- Four of these hold the two end covers of a hydraulic cylinder onto the ends of a steel beam, which is also the oil tank.
- Datum: the front cover's inner face. Into it, forward: an M10 × 1.5 thread, 21.5 mm deep.
- Rearward: the seat of an M10 cap nut lies 794.4 mm away, outside the rear cover's 10.5 mm hole. The nut is 12 mm deep inside.
- Between the covers there is free room 16 mm in diameter round the stud.
- The oil pushes the covers apart with 47.5 kN, shared by four. Each stud is tightened to 25 kN so the gaskets stay shut.
- Mostly in oil; the nut end is outdoors.
- 120,000 a year.

Tightening sets the stress, since 25 kN is twice the 11.9 kN share of the oil's push. On the 58 mm² of an M10 thread it makes 431 MPa. That is above the yield of S355, so I use tempered 42CrMo4.

The rod is 9 mm in diameter, close to the pitch diameter of M10. Threads can therefore be rolled up from the plain rod, 22 mm long at each end, and nothing needs turning. The slimmer shank still sees only 393 MPa.

Length is 822 mm: 19 mm in the front cover, 794.4 between the seats and 8.6 in the nut. That leaves 3.4 mm inside the cap nut, room for the stud to stretch and the joint to settle before the end touches. Zinc plating protects the outer end.

The model, in OpenSCAD:

```openscad
// Tie stud. z runs rearward from its front end, which lies 19 mm forward of the front cover's inner face.

$fn = 96;

STUD_D = 9;
STUD_L = 822;
STUD_THREAD = 22;
THREAD_D = 10;

module tie_stud() {
    cylinder(d = THREAD_D, h = STUD_THREAD);
    cylinder(d = STUD_D, h = STUD_L);
    translate([0, 0, STUD_L - STUD_THREAD])
        cylinder(d = THREAD_D, h = STUD_THREAD);
}

tie_stud();
```
